The inner ring joins a plain 20 mm h9 shaft to a sealed ball bearing. Positions are from the bearing's centre plane. Eight balls of 7.938 mm run round it on a 33.5 mm circle, with 0.025 mm of total radial play. A rubber lip with a 27.4 mm bore rubs on it 9 mm to each side, pushed on from the ends, and a steel guard with a 28.8 mm hole reaches out to 11.7 mm. In front, a locking collar hooks on. Its recess is 0.8 mm off centre, 26.1 mm wide at its mouth 13.15 mm out, and widens by 7 degrees a side over 3.9 mm of depth. The shaft turns at up to 1,500 rpm under 1,000 N, with jams of 2,500 N down or 1,000 N along the shaft. The yearly need is 50,000.

The ring is 100Cr6, forged, turned, hardened and ground, because balls, lips and collar all work on its surface. The bore is 20 H7 and slides over an h9 shaft.

The raceway radius is 4.1 mm, 0.517 of the ball, and leaves 2.8 mm of wall. The land is 28 mm, so each lip is stretched by 0.6 mm. The land's ends are chamfered down to 27 mm, below the lip's bore, so a lip starts on the slope and isn't cut.

The front 4 mm is the cam, 0.8 mm off centre like the recess. It is 26 mm at its tip and narrows by 7 degrees a side toward the balls. It enters the 26.1 mm mouth, and once the collar turns, the undercut hooks behind it. On its thin side the cam has 1.8 mm of wall near the root, where a 0.5 mm radius eases the corner.

The model, in FreeCAD:

```python
"""Inner ring."""

from math import radians, tan
import FreeCAD as App
import Part
from FreeCAD import Vector

BORE = 20
INNER_W = 34.1
LEAD_IN = 0.5
BALL_D = 7.938
PITCH_D = 33.5
CLEARANCE = 0.025
LAND_D = 28
INNER_RACE_R = 4.1
CAM_D = 26
CAM_L = 4
CAM_OFFSET = 0.8
CAM_TAPER = 7
ROOT_R = 0.5
INNER_RACE_AT = (PITCH_D - BALL_D - CLEARANCE / 2) / 2 + INNER_RACE_R
CAM_SLOPE = tan(radians(CAM_TAPER))


def rims(shape, center, radius):
    """Circular edges with the given center and radius."""
    return [
        e
        for e in shape.Edges
        if isinstance(e.Curve, Part.Circle)
        and e.Curve.Center.distanceToPoint(center) < 1e-4
        and abs(e.Curve.Radius - radius) < 1e-4
    ]


bottom = Vector(0, 0, -INNER_W / 2)
top = Vector(0, 0, INNER_W / 2)

part = Part.makeCylinder(LAND_D / 2, INNER_W - CAM_L, bottom)
part = part.makeChamfer(LEAD_IN, rims(part, bottom, LAND_D / 2))
race = Part.makeTorus(INNER_RACE_AT, INNER_RACE_R)
part = part.cut(race)

# Eccentric cam, larger toward its tip
cam_root = Vector(CAM_OFFSET, 0, INNER_W / 2 - CAM_L)
cam_tip = Vector(CAM_OFFSET, 0, INNER_W / 2)
cam_root_r = CAM_D / 2 - CAM_L * CAM_SLOPE
cam = Part.makeCone(cam_root_r, CAM_D / 2, CAM_L, cam_root)
part = part.fuse(cam)
part = part.makeFillet(ROOT_R, rims(part, cam_root, cam_root_r))
part = part.makeChamfer(LEAD_IN, rims(part, cam_tip, CAM_D / 2))

# Lead-in on which the front lip climbs the land
land_r = LAND_D / 2
land_z = INNER_W / 2 - CAM_L
profile = Part.makePolygon([
    Vector(land_r + LEAD_IN, 0, land_z - 2 * LEAD_IN),
    Vector(land_r + LEAD_IN, 0, land_z + ROOT_R),
    Vector(land_r - LEAD_IN, 0, land_z + ROOT_R),
    Vector(land_r - LEAD_IN, 0, land_z),
    Vector(land_r + LEAD_IN, 0, land_z - 2 * LEAD_IN),
])
lead_in = Part.Face(profile).revolve(Vector(0, 0, 0), Vector(0, 0, 1), 360)
part = part.cut(lead_in)

part = part.cut(Part.makeCylinder(BORE / 2, INNER_W, bottom))
part = part.makeChamfer(LEAD_IN, rims(part, bottom, BORE / 2) + rims(part, top, BORE / 2))

result = part
Part.show(result)
```
